The lower half of a toy car's gearbox, into which everything is laid from above before a lid closes it. Datum: x rearward from the front axle, y from the middle, z = 0 at the shafts' plane, 8 mm above the floor.

- Motor: 6 mm across, 12 long, lying across at x = 68.55 from y = 0.8. It must not turn.
- Gear pins: 1 × 12 mm at x = 74.4, 80.6 and 86.8, centred on y = 0.
- Driven axle: 2 mm at x = 93, turning freely, wheel hubs from y = ±17.5.
- Gears: up to 9.45 mm across, between y = -4.6 and 4.6. The axle's gear hub, y = 1.9 to 4.6, needs 0.4 mm of end play in all.
- Lid: dowels 2 mm across, 2.2 long, at (77.5, ±8.8). Screws, 2 mm, reach 4 mm down at (66, -9) and (87.2, ±9).
- Power socket at x = 60: shoulders at z = 7.7, a flat tail 2.6 mm thick below them. It must not turn.
- Tooth load: 6 N. Lowest point: z = -6.0.
- 100,000 a year.

Because all shafts share one plane, the case can be a simple open moulding in ABS with half-round seats, drawn straight up without slides.

The gear room has a radius of 5 mm, which leaves over a quarter of a millimetre round the largest gear. Its wall is 0.9 mm, so the lowest point is z = -5.9. The room starts small at the motor's pinion and deepens by a ramp, which helps the car ride over a ridge.

The axle runs in 2.2 mm half sleeves that reach out to y = ±16.8. Walls at y = 1.66 and 4.84 hold the gear hub. At z = 0 they leave it 0.48 mm, because their 1° draft takes 0.04 mm from each side at the bottom of the 4.2 mm hub, and the 0.4 mm asked for must be left there; walls at y = 1.7 and 4.8 would leave only 0.33 mm. The lid's walls hold the hub's upper half in the same way, so the lid's designer is asked to move them 0.04 mm outward too, from y = 1.7 and 4.8 to 1.66 and 4.84. Under a lid without that move the axle has only 0.33 mm. A small crush rib in the motor's cradle grips the can when the lid closes.

The dowel holes are 2.1 mm, for location only. The screw pilots are 1.6 mm in bosses 4.8 mm deep. A two-pronged fork rises to z = 7.7: the socket's shoulders rest on it, and its flat tail between the prongs stops it turning.

The model, in FreeCAD:

```python
"""Gearbox case."""

import math
import FreeCAD as App
import Part
from FreeCAD import Vector

WHEELBASE = 93
AXLE_Z = 8
TIGHT = 0.2  # how much closer the crush ribs of case and lid stand than the motor is thick: twice a moulding's tolerance
RIB_R = 0.25
LEAD_IN = 0.3
REAR_HUB_Y = 17.5
END_PLAY = 0.4
DRAFT_PLAY = 0.04  # what the walls' draft takes from the play at each end of the output gear's hub
REAR_BEARING_D = 2.2
MESHES = [(0.3, 9, 30), (0.4, 9, 22), (0.4, 9, 22), (0.4, 9, 22)]  # module, pinion, wheel
CENTRES = [module * (pinion + wheel) / 2 for module, pinion, wheel in MESHES]
MOTOR_X, *GEAR_X = (WHEELBASE - sum(CENTRES[k:]) for k in range(len(MESHES)))
GEAR_END_Y = 4.6
FIRST_END_Y = -0.3
OUTPUT_HUB_Y = 1.9
PIN_D = 1
PIN_L = 12
MOTOR_D, MOTOR_L, MOTOR_Y = 6, 12, 0.8  # coreless motor 6 x 12
CASE_WALL, TUNNEL_WALL, TUNNEL_R, PINION_ROOM = 1, 0.9, 5, 2.6
SLEEVE_Y = 16.8  # the ends of the rear axle's bearings
FLANGE = [(57, 4.6), (63, 11.4), (91.4, 11.4)]  # x, y
RIB_T = 1.1
SCREWS, SCREW_D, SCREW_L, SCREW_SEAT = [(66, -9), (87.2, -9), (87.2, 9)], 2, 6, 2  # cross-head tapping screws 2 x 6
LID_PEGS, LID_PEG_D, LID_PEG_L, LID_PLAY = [(77.5, -8.8), (77.5, 8.8)], 2, 2.2, 0.1  # they only locate the lid
SOCKET_L = 10
SOCKET_Z = 25.7
SOCKET_TAIL_T = 2.6
SOCKET_FLOAT = 0.15
MAST_X = 60


def both_sides(points):
    return [*((x, -y) for x, y in points), *points[::-1]]


def socket(x, y, d, depth, lead_in=LEAD_IN):
    """The hole for a peg or a shaft, from z = 0 upward, with a lead-in at its mouth."""
    hole = Part.makeCylinder(d / 2, depth, Vector(x, y, 0))
    mouth = Part.makeCone(d / 2 + lead_in, d / 2, lead_in, Vector(x, y, 0))
    return hole.fuse(mouth).removeSplitter()


def barrel(x, d, y0, y1):
    """A cylinder across the car, in the gearbox's parting plane."""
    return Part.makeCylinder(d / 2, y1 - y0, Vector(x, y0, 0), Vector(0, 1, 0))


def drafted_block(x0, x1, y0, y1, height, taper):
    """A block from z = 0 upward, whose four sides lean inward by the taper in degrees."""
    d = height * math.tan(math.radians(taper))
    # A wedge narrows along Y, so it is made lying down and then stood up
    wedge = Part.makeWedge(x0, 0, -y1, -y1 + d, x0 + d, x1, height, -y0, -y0 - d, x1 - d)
    return wedge.rotated(Vector(0, 0, 0), Vector(1, 0, 0), 90)


def upper_half(shape):
    """What lies above the parting plane"""
    return shape.common(Part.makeBox(200, 100, 50, Vector(0, -50, 0))).removeSplitter()


def tunnel(roof=0, grow=0):
    """The room for the gears, or the walls round it. Its left part begins at the motor's pinion and its right part at the second gear's, each with a ramp."""
    big, small, side = TUNNEL_R + roof, PINION_ROOM + roof, GEAR_END_Y + END_PLAY / 2 + grow

    def on_arc(x, r, angle):
        return Vector(x - r * math.sin(angle), -10, r * math.cos(angle))

    parts = []
    for front, full, left, right in ((MOTOR_X, GEAR_X[0], -side, FIRST_END_Y + END_PLAY / 2 + grow), (GEAR_X[1], GEAR_X[2], 1 - side, side + DRAFT_PLAY)):
        ramp = math.asin((big - small) / (full - front))
        start, end = Vector(front - small, -10, 0), Vector(WHEELBASE + big, -10, 0)
        foot, head = on_arc(front, small, ramp), on_arc(full, big, ramp)
        top, back = Vector(full, -10, big), Vector(WHEELBASE, -10, big)
        outline = Part.Wire([
            Part.Arc(start, on_arc(front, small, (math.pi / 2 + ramp) / 2), foot).toShape(),
            Part.LineSegment(foot, head).toShape(),
            Part.Arc(head, on_arc(full, big, ramp / 2), top).toShape(),
            Part.LineSegment(top, back).toShape(),
            Part.Arc(back, on_arc(WHEELBASE, big, -math.pi / 4), end).toShape(),
            Part.LineSegment(end, start).toShape(),
        ])
        body = Part.Face(outline).extrude(Vector(0, 20, 0))
        parts.append(body.common(drafted_block(GEAR_X[1] - 25, GEAR_X[1] + 25, left, right, 8, 1)))
    room = parts[0].fuse(parts[1]).removeSplitter()
    # Behind the axle the left wall steps in, and takes the output gear's thrust
    x, y = WHEELBASE + grow, OUTPUT_HUB_Y - END_PLAY / 2 - DRAFT_PLAY - grow
    return room.cut(drafted_block(x, x + 10, y - 10, y, 8, -1)).removeSplitter()


def gearbox_rooms():
    """The rooms and seats in case and lid, on one side of their parting plane z = 0"""
    back = MOTOR_Y + MOTOR_L
    rooms = tunnel().fuse(barrel(MOTOR_X, MOTOR_D, MOTOR_Y, back + 0.2))  # the motor's cradle, with a crush rib, and openings that clear its pinion and its leads
    rib = Part.makeCylinder(RIB_R, 1.5, Vector(MOTOR_X, MOTOR_Y + MOTOR_L / 2 - 0.75, (MOTOR_D - TIGHT) / 2 + RIB_R), Vector(0, 1, 0))
    rooms = rooms.cut(rib).multiFuse([
        barrel(MOTOR_X, MOTOR_D - 1.6, FIRST_END_Y, back + 1.5),
        barrel(WHEELBASE, REAR_BEARING_D, -REAR_HUB_Y, REAR_HUB_Y),
        *[barrel(x, PIN_D, -PIN_L / 2 - 0.1, PIN_L / 2 + 0.1) for x in GEAR_X],
    ])
    return upper_half(rooms)


def gearbox_half():
    """The outside that case and lid have in common"""
    corners = [Vector(x, y, 0) for x, y in both_sides(FLANGE)]
    flange = Part.Face(Part.makePolygon(corners + corners[:1])).extrude(Vector(0, 0, CASE_WALL))
    flange = flange.makeFillet(2, [e for e in flange.Edges if e.BoundBox.ZLength > CASE_WALL / 2 and e.BoundBox.XLength < 0.01
                                   and e.BoundBox.YLength < 0.01 and e.CenterOfMass.x < MOTOR_X])
    half = flange.multiFuse([
        tunnel(TUNNEL_WALL, CASE_WALL),
        barrel(MOTOR_X, MOTOR_D + 2 * CASE_WALL, FIRST_END_Y, MOTOR_Y + MOTOR_L + 0.2 + CASE_WALL),
        barrel(WHEELBASE, REAR_BEARING_D + 2 * CASE_WALL, -SLEEVE_Y, SLEEVE_Y),
        *[barrel(x, PIN_D + 2 * CASE_WALL, -PIN_L / 2 - CASE_WALL, PIN_L / 2 + CASE_WALL) for x in GEAR_X],
    ])
    return upper_half(half)


posts = [Part.makeCone(SCREW_D + 0.3, SCREW_D + 0.2, SCREW_L - SCREW_SEAT + 0.8, Vector(x, y, 0)) for x, y in SCREWS]
posts += [Part.makeCylinder(LID_PEG_D / 2 + 1.1, LID_PEG_L + 0.2, Vector(x, y, 0)) for x, y in LID_PEGS]
case = gearbox_half().multiFuse(posts).removeSplitter()
case = case.cut(gearbox_rooms())
for x, y in SCREWS:
    case = case.cut(socket(x, y, 0.8 * SCREW_D, SCREW_L))
for x, y in LID_PEGS:
    case = case.cut(socket(x, y, LID_PEG_D + LID_PLAY, LID_PEG_L + 1))
case = case.removeSplitter().mirror(Vector(0, 0, 0), Vector(0, 0, 1))

# A fork carries the socket and keeps it from turning
spacing = SOCKET_TAIL_T + 2 * SOCKET_FLOAT + RIB_T - 0.1
width = RIB_T + 0.05
fork = [drafted_block(x - width / 2, x + width / 2, -1.2, 1.2, SOCKET_Z - SOCKET_L - AXLE_Z, 0.6)
        for x in (MAST_X - spacing / 2, MAST_X + spacing / 2)]

result = case.multiFuse(fork).removeSplitter()
Part.show(result)
```
